The sleeve closes a pipette's metering unit and holds it in the housing against 17 N of springs. Its foot, the datum, sits on a cylinder with two Ø1.4 pegs, 3 long, 8.6 either side, over number wheels. A Ø1.5 axle 9.8 behind ends at −0.7; its pinions end at −5. A Ø8 screw passes through; round it a collet with a hexagonal foot, 11.8 across flats and 1.2 thick, sits at +1.8 and mustn't turn. An M16 × 2 lock screw works from +13.8 to +20.8, with a Ø13.6 nose below; a 50° lug on its wing, at radius 8.1 to 9.2 and down to +22.5, must stop it 60° from locked; when locked, the lug runs anticlockwise, seen from above, from straight behind. The housing's bore grows from Ø20.8 to Ø21.3 at +25.4. Its rear half is as wide but square, with corners of radius 3.7 to 3.9, and ends at a cross wall with a slot in the middle, 9 wide at the top. From +23.8 up, a round recess, Ø19.2 and centred 6 in front, widens the bore. It offers edges to hold on: in front a window's upper edge at +2.8, 7.6 wide, and behind at +17.3, two holes 3 wide, 7.3 either side. 50,000 a year.

Snap catches that bend once and then carry load for years suit acetal. The sleeve is moulded, with the M16 thread unscrewed from its core.

Three catches bite 1 mm each. The front one hangs in an opening, 1.8 mm thick, with its barb about 8.2 mm from the root: 1.5 × 1.8 × 1 / 8.2² = 4% strain while it snaps in. The two behind stand upright, 1.5 mm thick and 11 mm long, at about 2%. The springs' load on their outer edge leans them further into the housing's holes.

Inside, a 1.8 mm floor covers the wheels, and a hexagonal seat 1.2 mm deep stops the collet turning. A Ø14 bore guides the lock screw's nose below the thread. A post behind reaches down to −4.8 mm, takes the axle's end and keeps the pinions down. The upper rim has a track for the wing's lug: it ends at the unlocked position and leaves 60° beyond locked for wear.

The model, in FreeCAD:

```python
"""Lock sleeve.

The model's z = 0 is the sleeve's foot, and +y is the front. Sizes that end in _Z, SLEEVE_TOP and LOCK_THREAD are heights
in the whole pipette, where the foot is at SLEEVE_Z = 190.2.
"""

import math

import FreeCAD as App
import Part
from FreeCAD import Vector

DRAFT = 0.01  # slope of long moulded walls
SHUT_OFF = 3  # degrees, where the halves of a mould shut on each other through an opening
PLAY = 0.15  # a side, between mouldings
SCREW_D = 8
DISH_Y = 6
DISH_R = 9.6
FLOOR_Z, ROOM_R, ROOM_CORNER = 121, 9.7, 3
SLOT_W = 8
WINDOW_Z = 172.5
WINDOW_L = 20.5
DECK_Z = 172
PEG_X = 8.6
PEG_D = 1.4
PEG_L = 3
MODULE = 0.7
WHEEL_TEETH = 20
PINION_TEETH = 8
END_PLAY, LEVEL_GAP = 0.05, 0.5  # wheels and pinions float against each other by less than the gap between teeth and drums
PINION_ROOM = 0.2  # more end play over the pinions, which swell in damp air
WHEEL_Z, WHEEL_H = DECK_Z + END_PLAY, 6
WHEEL_PITCH = WHEEL_H + END_PLAY
DRUM_FROM = 1.5
AXLE_Y, AXLE_D, AXLE_L, AXLE_Z = -MODULE * (WHEEL_TEETH + PINION_TEETH) / 2, 1.5, 20, 169.5
HUB_D, PINION_Z = 3.4, WHEEL_Z + END_PLAY + DRUM_FROM - LEVEL_GAP
SLEEVE_Z, SLEEVE_TOP, SLEEVE_BORE, SLEEVE_LID = WHEEL_Z + 3 * WHEEL_PITCH, 215.6, 14, 1.6
CATCH_W, CATCH_T, CATCH_L, CATCH_Y, CATCH_ROOM = 6, 1.8, 11, 9.7, (9.6, 5.2)  # in front, under the window's upper edge
PAWL_X, PAWL_Y, PAWL_W, PAWL_T, PAWL_L = 7.3, -9.75, 2.6, 1.5, 11  # two behind, which the springs' load presses deeper in
PAWL_Z, PAWL_BARB, PAWL_FLAT = 207.5, 3, (9.05, 52)  # the sleeve's flats that they bend toward: distance, angle
BITE = 1  # of all three, beyond the body's bore
COLLET_Z = 192
COLLET_AF = 11.8
COLLET_T = 1.2
LOCK_D = 16
LOCK_THREAD = (204, 211)
LOCK_TURN = 60
WING_D = 18.6
LUG_AT, LUG_ANGLE, LUG_H, TAKE_UP = -90, 50, 3.8, 60

ORIGIN, UP = Vector(0, 0, 0), Vector(0, 0, 1)


def room_r(z):
    """Radius of the body's bore."""
    return ROOM_R + DRAFT * (z - FLOOR_Z)


def room(r, z):
    """Section of the body's bore: round in front, cornered at the cross wall."""
    corner = ROOM_CORNER + r - ROOM_R
    c = r - corner
    m = c + corner * math.sqrt(0.5)
    return Part.Wire([
        Part.Arc(Vector(r, 0, z), Vector(0, r, z), Vector(-r, 0, z)).toShape(),
        Part.LineSegment(Vector(-r, 0, z), Vector(-r, -c, z)).toShape(),
        Part.Arc(Vector(-r, -c, z), Vector(-m, -m, z), Vector(-c, -r, z)).toShape(),
        Part.LineSegment(Vector(-c, -r, z), Vector(c, -r, z)).toShape(),
        Part.Arc(Vector(c, -r, z), Vector(m, -m, z), Vector(r, -c, z)).toShape(),
        Part.LineSegment(Vector(r, -c, z), Vector(r, 0, z)).toShape(),
    ])


def polygon(points):
    """Face with these corners."""
    return Part.Face(Part.makePolygon(points + points[:1]))


def drafted_box(length, width, height, taper, corner):
    """Box that narrows by the taper, in degrees, away from the face at the corner; a negative height goes down."""
    sections = []
    for rise in (0, height):
        inset = abs(rise) * math.tan(math.radians(taper))
        x0, x1 = corner.x + inset, corner.x + length - inset
        y0, y1 = corner.y + inset, corner.y + width - inset
        z = corner.z + rise
        sections.append(Part.makePolygon([Vector(x0, y0, z), Vector(x1, y0, z), Vector(x1, y1, z), Vector(x0, y1, z),
                                          Vector(x0, y0, z)]))
    return Part.makeLoft(sections, True, True)


def catch_room():
    """The opening in the lock sleeve, round its front catch."""
    return drafted_box(CATCH_ROOM[0], ROOM_R, CATCH_L, SHUT_OFF, Vector(-CATCH_ROOM[0] / 2, CATCH_ROOM[1], 0))


h, floor, thread = SLEEVE_TOP - SLEEVE_Z, COLLET_Z - SLEEVE_Z, LOCK_THREAD[0] - 1 - SLEEVE_Z
low, high, ledge = room_r(SLEEVE_Z) - 2 * PLAY, room_r(SLEEVE_TOP) - PLAY, WINDOW_Z + WINDOW_L - SLEEVE_Z
post, tip, (flat, angle) = PINION_Z + 2 * WHEEL_PITCH + PINION_ROOM - SLEEVE_Z, PAWL_Z - SLEEVE_Z, PAWL_FLAT
front, rear = room_r(WINDOW_Z + WINDOW_L) + BITE, room_r(PAWL_Z) + BITE

catch_profile = [(CATCH_Y - CATCH_T, CATCH_L), (CATCH_Y - CATCH_T + 0.15, 0), (CATCH_Y - 0.1, 0), (front, ledge - 0.5),
                 (front, ledge), (CATCH_Y, ledge), (CATCH_Y + 0.05, CATCH_L)]
pawl_profile = [(PAWL_Y, 0), (-4, 0), (-4, tip - PAWL_L), (PAWL_Y + PAWL_T, tip - PAWL_L), (PAWL_Y + PAWL_T, tip),
                (-rear, tip), (-rear, tip - 0.5), (PAWL_Y, tip - PAWL_BARB)]
bore = Part.makeLoft([room(room_r(SLEEVE_Z + z) + BITE - 0.01, z) for z in (0, h)], True, True)
catches = []
for profile, x, width in ((catch_profile, 0, CATCH_W), (pawl_profile, PAWL_X, PAWL_W), (pawl_profile, -PAWL_X, PAWL_W)):
    catch = polygon([Vector(x - width, y, z) for y, z in profile]).extrude(Vector(2 * width, 0, 0))
    catch = catch.common(bore)  # the barbs follow the bore
    top = width / 2
    foot = top - tip / math.tan(math.radians(89.4))  # draft on their sides
    sides = polygon([Vector(x - foot, -15, 0), Vector(x + foot, -15, 0), Vector(x + top, -15, tip),
                     Vector(x - top, -15, tip)]).extrude(Vector(0, 30, 0))
    catches.append(catch.common(sides))

sleeve = Part.makeCone(low, high - 0.05, h)
for turn in (-angle, angle - 180):
    sleeve = sleeve.cut(drafted_box(3, 12, tip + 1, 0.6, Vector(flat, -6, 0)).rotated(ORIGIN, UP, turn))

# lid, with a tongue in the cross wall's slot
inset = SLEEVE_LID * math.tan(math.radians(1))
lid = Part.makeLoft([room(high - inset, h - SLEEVE_LID), room(high, h)], True, True)
dish = Part.makeCone(DISH_R - PLAY - inset, DISH_R - PLAY, SLEEVE_LID, Vector(0, DISH_Y, h - SLEEVE_LID))
dish = dish.rotated(Vector(0, DISH_Y, 0), UP, -90)
tongue = drafted_box(SLOT_W + 0.7, 2.6, -SLEEVE_LID, 1, Vector(-(SLOT_W + 0.7) / 2, -high - 1.3, h))

# post for the axle
axle_post = Part.makeCone(HUB_D / 2 - 0.05, HUB_D / 2 + 0.3, h - SLEEVE_LID - post, Vector(0, AXLE_Y, post))
sleeve = sleeve.multiFuse([lid, dish, tongue, axle_post]).removeSplitter()
sleeve = sleeve.cut(Part.makeCylinder(AXLE_D / 2 + 0.02, AXLE_Z + AXLE_L + 0.5 - SLEEVE_Z - post,
                                      Vector(0, AXLE_Y, post)))

inside = [(0, 0), (SCREW_D / 2 + 0.2, 0), (SCREW_D / 2 + 0.2, floor + COLLET_T), (SLEEVE_BORE / 2, floor + COLLET_T),
          (SLEEVE_BORE / 2 + 0.1, thread), (LOCK_D / 2, thread), (LOCK_D / 2, h), (0, h)]
sleeve = sleeve.cut(polygon([Vector(x, 0, z) for x, z in inside]).revolve(ORIGIN, UP, 360))

collet_r = (COLLET_AF / 2 + 0.05) / math.cos(math.radians(30))
collet = polygon([Vector(collet_r * math.cos(math.radians(a)), collet_r * math.sin(math.radians(a)), floor)
                  for a in range(0, 360, 60)]).extrude(Vector(0, 0, COLLET_T))
sleeve = sleeve.cut(collet)

sleeve = sleeve.cut(catch_room())
sleeve = sleeve.multiFuse(catches).removeSplitter()
for x in (PEG_X, -PEG_X):
    sleeve = sleeve.cut(Part.makeCylinder((PEG_D + PLAY) / 2, PEG_L + 0.3, Vector(x, 0, 0)))

# track of the wing's lug, with room for wear
track = Part.makeCylinder(WING_D / 2 + 0.1, LUG_H, Vector(0, 0, h - LUG_H), UP, TAKE_UP + LUG_ANGLE + LOCK_TURN)
sleeve = sleeve.cut(track.rotated(ORIGIN, UP, LUG_AT - TAKE_UP))

result = sleeve.removeSplitter()
Part.show(result)
```
